- Base of a benchtop control cabinet: closes it from below and joins frame, feet and switchgear. One per machine, 120 a year.
- Places are (x, y) in mm from the middle of the front edge, y to the rear.
- Frame on top: 470 × 400 outside, bars 30 wide all round, corners R2. Its posts have M6 threads at (±220, 15) and (±220, 385).
- Rubber feet below, 29 across, M5: (±195, 40) and (±195, 360). Earth stud M5: (−185, 330).
- Units on top, all M4: mounting rail (0 and ±182, 165); wire ducts (±150, 80 and 250); relays (−140 and −85, 296.2 and 343.8); valve bracket (−27 and 133, 289).
- Load: a 57 kg machine, at worst on two diagonal feet, 280 N each.
- Two people lift the machine, which may weigh 65 kg at most.

The plate has to hold eighteen screws for feet, earth and switchgear, and I want no loose nuts under the cabinet. So it is 6 mm thick and tapped right through: 6 / 0.8 = 7.5 turns for M5 and 6 / 0.7 = 8.6 for M4. In 2 mm sheet an M4 screw would find fewer than three.

It is 6061 aluminium, because the machine is carried by hand. 0.47 × 0.40 × 0.006 × 2,700 = 3.0 kg; the same plate in steel would weigh 8.9 kg.

The outline is laser cut to the frame's 470 × 400, with R2 corners to lie flush with the posts. The threaded holes are then drilled and tapped in a jig, and the plate is powder coated with all eighteen of them plugged. Powder in the threads would jam the screws, and could cut the earth stud off from the plate.

Four 6.6 mm holes let M6 screws up into the posts. The feet stand 10 mm inside the frame's bars, so their 29 mm tops reach 4.5 mm under them and the plate hardly bends.

The model, in CadQuery:

```python
"""Floor plate."""

import cadquery as cq

BOTH = (-1, 1)
CLEAR = {3: 3.4, 4: 4.5, 5: 5.5, 6: 6.6, 8: 9}  # ISO 273, medium
FRAME_W = 470
FRAME_D = 400
PROFILE, PROFILE_R = 30, 2
FOOT_X = 195
FOOT_IN = 40
FLOOR_T = 6
POSTS = [(s * (FRAME_W - PROFILE) / 2, y) for y in (PROFILE / 2, FRAME_D - PROFILE / 2) for s in BOTH]
FEET = [(s * FOOT_X, y) for y in (FOOT_IN, FRAME_D - FOOT_IN) for s in BOTH]
VALVE_Y = 308
VALVE_BRACKET_X = 53
VALVE_BRACKET_SCREW = (80, 19)
DIN_Y = 165
DIN_SCREWS = (-182, 0, 182)
DUCT_YS = (80, 250)
DUCT_SCREW = 150
RELAYS, RELAY_PITCH, EARTH_STUD = [(-140, 320), (-85, 320)], 47.6, (-185, 330)

DIN_RAIL_SCREWS = [(x, DIN_Y) for x in DIN_SCREWS]
DUCT_SCREWS = [(s * DUCT_SCREW, y) for y in DUCT_YS for s in BOTH]
RELAY_SCREWS = [(x, y + s * RELAY_PITCH / 2) for x, y in RELAYS for s in BOTH]
VALVE_BRACKET_SCREWS = [(VALVE_BRACKET_X + s * VALVE_BRACKET_SCREW[0], VALVE_Y - VALVE_BRACKET_SCREW[1]) for s in BOTH]

floor = (
    cq.Workplane("XY")
    .center(0, FRAME_D / 2)
    .rect(FRAME_W, FRAME_D)
    .extrude(-FLOOR_T)
    .edges("|Z")
    .fillet(PROFILE_R)  # flush with the posts' corners
    .faces(">Z")
    .workplane(origin=(0, 0, 0))
    .pushPoints(POSTS)
    .hole(CLEAR[6])
    .faces(">Z")
    .workplane(origin=(0, 0, 0))
    .pushPoints([*FEET, EARTH_STUD])
    .hole(5)  # M5
    .faces(">Z")
    .workplane(origin=(0, 0, 0))
    .pushPoints(DIN_RAIL_SCREWS + DUCT_SCREWS + RELAY_SCREWS + VALVE_BRACKET_SCREWS)
    .hole(4)  # M4
)

result = floor
```
